Inside a card robot, one carrier must hold the controller in front of the battery box and go in as a unit. Millimetres: x from the middle, y back from the belly's outer face, z from the table.

- Battery box: front face y 38, 62 wide, z 1.5 to 39.5; taped to the floor and to the cradle.
- Buzzer on that face: 14 across, 4 thick, at x 11, z 20.
- Floor: 1.5 thick, with slots 8.5 x 1.8 at x ±23.5, y 37.15.
- Belly: inner face y 1.5.
- Controller: 1.2 thick, underside z 35, y 2 to 33, 58 wide. Its ears, y 2 to 24, are 71 across.
- Plugs at y 28 are gripped from above, front and back, and pulled with 10 N.
- A thumb pushes the box forward with 10 N.
- Moving flaps come in to x ±31.1.
- 10,000 a year.

Both 10 N loads must reach the body without screws. The cradle is die-cut from 1.5 mm E flute: a frame taped to the battery box, with two wings folded forward.

The controller's ears slide into slots in the wings from the front, through a bevelled lead-in. The slots are 1.5 mm high for a 1.2 mm board. More than 7 mm of card above each slot takes the pull on a plug; the frame's tape hands it to the box, and the box's tape to the floor. The wings end 0.1 mm behind the belly, which closes the slots and also backs the cradle when a thumb pushes the box.

Below, each wing is cut away to a 9 mm leg with a 12 mm gusset. The frame stops level with the box's top at z 39.5 while the wings rise to 45, so a finger fits behind the plugs. A window 38 mm wide lets the buzzer sit on the box. Two 8 mm tabs find the floor's slots as the unit is lowered.

CAD program (OpenSCAD, mm):

```openscad
// Cradle. A frame that is taped to the battery box and stands in the floor's slots, and two wings for the controller
//
// The controller's ears slide into the wings' slots from the front; once the cradle is in the body, the belly shuts them in.

$fn = 96;
eps = 0.01;

T = 1.5;
FOLD_R = T;  // inside radius of a crease
BEND = FOLD_R + T;  // from a crease's outer corner to where the board lies flat
TAPE = 0.1;  // double-sided tape, drawn as a gap between frame and battery box; the wings clear the belly by as much
SLOT_PLAY = 0.5;  // a slot is this much longer than its tab
TAB_TIP = 1.5;
SLIT_FROM = 15;  // a slit takes the difference, in degrees round a crease, centred on its ridge
SLIT_TO = 40;
PERF_PITCH = 14;  // rough pitch of the slits along a crease
PERF_LAND = 6;  // the board left between two of them
BODY_D = 55;
BOX_L = 62;
BOX_W = 38;
BOX_H = 15;
BOX_Y = BODY_D - T - SLOT_PLAY - BOX_H;
CRADLE_W = BOX_L;  // as wide as the battery box, which is stuck on flush with it
CRADLE_H = 45;
CRADLE_Y = BOX_Y - TAPE;
CRADLE_WINDOW = [38, 30];
CRADLE_TAB = 8;
CRADLE_TAB_X = 23.5;
WING_Z = 28;  // a wing's lower edge
WING_LEG = 9;  // the leg that it stands on
WING_GUSSET = 12;
PCB_PLAY = 0.5;
PCB_SLOT_PLAY = 0.15;
PCB_W = 31;
PCB_T = 1.2;
PCB_EAR = 22;
PCB_Y = T + PCB_PLAY + PCB_W / 2;
PCB_Z = 35;
SIDES = [1, -1];

w = CRADLE_W / 2;
front = T + TAPE;
back = CRADLE_Y;
top = T + BOX_W;
leg = back - WING_LEG;

// A rectangle that stands on the origin, with its two upper corners rounded.
module arch(width, height, r) {
    hull() {
        translate([-width / 2, 0]) square([width, height - r]);
        for (s = SIDES) translate([s * (width / 2 - r), height - r]) circle(r);
    }
}

// The board, creased twice into a U that is open to the front.
module strip() {
    translate([0, 0, T]) linear_extrude(CRADLE_H - T) difference() {
        translate([0, front]) arch(2 * w, back - front, BEND);
        translate([0, front - eps]) arch(2 * (w - T), back - front - T + eps, FOLD_R);
    }
}

// A tab that stands on the origin and points to +y, with a tapered tip; its root is sunk into the board.
module tab(width, length) {
    taper = min(TAB_TIP, length / 4);
    polygon([
        [width / 2, -eps], [width / 2, length - 2 * taper], [width / 2 - taper, length],
        [taper - width / 2, length], [-width / 2, length - 2 * taper], [-width / 2, -eps]
    ]);
}

// Slits along the ridges of the two creases; the board folds on them.
module perforations() {
    length = top - T;
    count = round(length / PERF_PITCH);
    half = (SLIT_TO - SLIT_FROM) / 2;
    for (s = SIDES, k = [0 : count - 1])
        translate([s * (w - BEND), back - BEND, T + length * (k + 0.5) / count])
            rotate(90 - 45 * s)
                linear_extrude(length / count - PERF_LAND, center = true)
                    polygon([[0, 0], for (a = [-half, half]) 1.5 * BEND * [cos(a), sin(a)]]);
}

// The wings' outline and the controller's slots, seen from the side.
module wing_cuts() {
    rotate([90, 0, 90]) linear_extrude(2 * (w + eps), center = true) {
        polygon([
            [front - eps, T - eps], [leg, T - eps], [leg, WING_Z - WING_GUSSET],
            [leg - WING_GUSSET, WING_Z], [front - eps, WING_Z]
        ]);
        translate([front, PCB_Z + PCB_T / 2]) {
            slot = PCB_T + 2 * PCB_SLOT_PLAY;
            translate([0, -slot / 2])
                square([PCB_Y - PCB_W / 2 + PCB_EAR + SLOT_PLAY / 2 - front, slot]);
            circle(TAB_TIP + PCB_T / 2, $fn = 4);  // lead-in
        }
    }
}

difference() {
    union() {
        strip();
        translate([0, back, 0]) rotate([90, 0, 0]) linear_extrude(T)
            for (s = SIDES) translate([s * CRADLE_TAB_X, T]) rotate(180) tab(CRADLE_TAB, T);
    }
    // room for a finger behind the plugs
    translate([-w - eps, back - BEND, top]) cube([2 * (w + eps), BEND + eps, CRADLE_H - top + eps]);
    perforations();
    wing_cuts();
    translate([0, back + eps, 0]) rotate([90, 0, 0]) linear_extrude(T + 2 * eps)
        arch(CRADLE_WINDOW[0], CRADLE_WINDOW[1], BEND);
}
```
